On a micro servo's motor shaft, turning at 22,000 rpm and stalling at 1 mN·m, sits the smallest toothed part of the drive. The shaft is 0.8 mm across with a flat 0.25 mm from its axis over its last 1.6 mm; measured from where that flat begins, the mating 47-tooth wheel (module 0.2, 22.5° pressure angle, shift −0.35) lies between 0.3 and 1.1 mm with its axis 5.6 mm away, and another gear turns above 2.45 mm, reaching to 0.6 mm from the shaft's axis. The part must go on without bending the shaft and stay on without glue, 500,000 times a year.

At 5.6 mm and module 0.2 the pinion has 9 teeth. So few teeth would be undercut at the root, and a profile shift of +0.35 avoids that and thickens them. The load is small, 1 / 0.9 = 1.1 N.

Only about 0.3 mm of wall remains between the round of the bore and the roots. Nylon fills it in the mould, and it stretches over the shaft without cracking. A hard press fit could split such a wall, so the D-shaped bore takes the torque on its flat, and 0.015 mm of interference only keeps the pinion from sliding off. A cone at the mouth guides the shaft in.

The bore is 1.6 mm deep, the length of the flat. A closed cap of 0.6 mm stops the shaft's end and gives the gate a place in the middle, clear of the teeth. At 2.2 mm high, the pinion passes 0.25 mm under the gear above.

CAD program (CadQuery, mm):

```python
"""Motor pinion."""

import cadquery as cq
from math import acos, cos, degrees, pi, radians, sin, sqrt, tan

LEAD_IN = 0.3
STAGES = [(0.2, 9, 47), (0.25, 10, 38), (0.3, 8, 32), (0.4, 7, 23)]
TOOTH_FORMS = [(0.35, 0.92, 1.15, 0.25), (0.3, 0.98, 1.08, 0.25), (0.55, 0.82, 1.25, 0.2), (0.1, 1.02, 0.78, 0.2)]
PRESSURE_ANGLE, BACKLASH = 22.5, [0.05, 0.05, 0.04, 0.03]  # more where nylon swells, least at the output
PINION_GRIP = 0.015
PINION_H = 2.2
PINION_CAP = 0.6
MOTOR_SHAFT_D = 0.8
MOTOR_KEY_FLAT = 0.25


def level(z):
    return cq.Workplane("XY", origin=(0, 0, z))


def polar(r, angle):
    return (r * cos(radians(angle)), r * sin(radians(angle)))


def teeth(z, stage, pinion, phase):
    """Involute teeth of a stage's pinion or wheel, with round roots; the first tooth points along phase."""
    m, count = STAGES[stage][0], STAGES[stage][1 if pinion else 2]
    shift, addendum, mate_addendum, tip_room = TOOTH_FORMS[stage]
    if not pinion:
        shift, addendum, mate_addendum = -shift, mate_addendum, addendum
    alpha, pitch_r = radians(PRESSURE_ANGLE), m * count / 2
    base_r, tip_r, root_r = pitch_r * cos(alpha), pitch_r + m * (addendum + shift), pitch_r - m * (mate_addendum + tip_room - shift)
    thickness = m * (pi / 2 + 2 * shift * tan(alpha)) - BACKLASH[stage] / 2
    involute = lambda a: tan(a) - a
    half = lambda r: degrees(thickness / (2 * pitch_r) + involute(alpha) - involute(acos(min(base_r / r, 1))))
    foot_r = max(base_r, root_r + 0.45 * m)
    radii = [foot_r + (tip_r - foot_r) * (k / 4) ** 1.5 for k in range(5)]
    outline = level(z).moveTo(*polar(foot_r, phase - half(foot_r)))
    for k in range(count):
        a, step = phase + 360 * k / count, 360 / count
        outline = (
            outline.spline([polar(r, a - half(r)) for r in radii[1:]], includeCurrent=True)
            .threePointArc(polar(tip_r, a), polar(tip_r, a + half(tip_r)))
            .spline([polar(r, a + half(r)) for r in reversed(radii[:-1])], includeCurrent=True)
            .threePointArc(polar(root_r, a + step / 2), polar(foot_r, a + step - half(foot_r)))
        )
    return outline.close()


def key_outline(z, d, flat, grip=0.0):
    """A shaft with one flat, or with grip the bore that is pressed on to it."""
    r, x = (d - grip) / 2, flat - grip / 2
    y = sqrt(r**2 - x**2)
    return level(z).moveTo(x, y).threePointArc((-r, 0), (x, -y)).close()


pinion = (
    teeth(0, 0, True, 0)
    .extrude(PINION_H)
    .cut(key_outline(0, MOTOR_SHAFT_D, MOTOR_KEY_FLAT, PINION_GRIP).extrude(PINION_H - PINION_CAP))
    .cut(cq.Solid.makeCone(MOTOR_SHAFT_D / 2 + LEAD_IN / 3, MOTOR_KEY_FLAT - PINION_GRIP, 1.5 * LEAD_IN))  # lead-in
)

result = pinion
```
